A 30 mm steel pin runs across both lower arms of a robot and ties them together. I need the end piece that keeps the pin in and the arms on it.

The pin's end is flush with the arm's outer face. It has an M8 thread on its axis, 17 mm deep. Around the pin is a sleeve in a 36 mm bore in the arm plate, and the sleeve ends 0.3 mm below the face. Your part must bear on the arm plate itself, not on the sleeve.

Along the pin the load is small: under a side knock on the claw the turret's clutch slips, at 132 N at full reach and at 460 N with the arm stowed and the claw 0.7 m from the turret's axis. Nearer the axis it takes more. But this is one of the places that scrape along door frames and cars, so nothing should catch, and bare metal will show. Rain and hosing are normal. There is free space outside. One at each end of the pin, 60 a year.

A plain disc with one central M8 screw is enough for 460 N, and for several times that if the knock comes nearer the turret's axis. What matters is how it sits and what it meets outside.

It is 44 mm across, so beyond the 36 mm bore a ring 4 mm wide bears on the arm plate. The screw is a countersunk M8, whose head lies within the disc and leaves nothing to catch; the outer edge has a 2 mm chamfer for the same reason. The disc is 12 mm thick, which leaves 7 mm of metal under the countersink. An M8 × 25 screw then has 13 mm in the pin's 17 mm thread.

Paint would be scraped off here, so the cap is stainless and passivated. I take 303 because the piece is turned from bar in one go, with its hole and countersink on the same axis, and this grade cuts cleanly.

The part in build123d (millimetres):

```python
"""Tie cap."""

from build123d import *

CLEAR = {3: 3.4, 4: 4.5, 5: 5.5, 6: 6.6, 8: 9, 10: 11}
TIE_CAP = (44, 12)
UP = (0, 0, 1)
AHEAD = (1, 0, 0)
LEFT = (0, 1, 0)
HANGING = (Align.CENTER, Align.CENTER, Align.MAX)


def aim(point, way):
    """A place at the point, with its z along the way."""
    return Location(Plane(point, x_dir=LEFT if abs(way[1]) < 0.5 else AHEAD, z_dir=way))


def outline(points, plane=Plane.XY, bevel=False):
    """A polygon. A corner's third number is its radius, or its chamfer."""
    with BuildSketch() as sketch:
        area = sum(a[0] * b[1] - a[1] * b[0] for a, b in zip(points, [*points[1:], points[0]]))
        Polygon(*[p[:2] for p in points][::1 if area > 0 else -1], align=None)
        for x, y, size in (p for p in points if len(p) == 3):
            (chamfer if bevel else fillet)(sketch.vertices().sort_by_distance((x, y, 0))[0], size)
    return plane * sketch.sketch


def half_section(points):
    """The section of a turned piece, from corners (diameter, z) or (diameter, z, chamfer)."""
    return outline([(p[0] / 2, *p[1:]) for p in points], Plane.XZ, bevel=True)


def countersink(d, points, way=UP):
    """Seats for ISO 10642 heads."""
    with Locations(*[aim(p, way) for p in points]):
        Cone(d / 2, 1.12 * d, 0.62 * d, align=HANGING, mode=Mode.SUBTRACT)


def cap(d, t):
    with BuildPart() as part:
        revolve(half_section([(CLEAR[8], 0), (d, 0), (d, t, 2), (CLEAR[8], t)]), Axis.Z)
        countersink(8, [(0, 0, t)])
    return part.part


result = cap(*TIE_CAP)
```
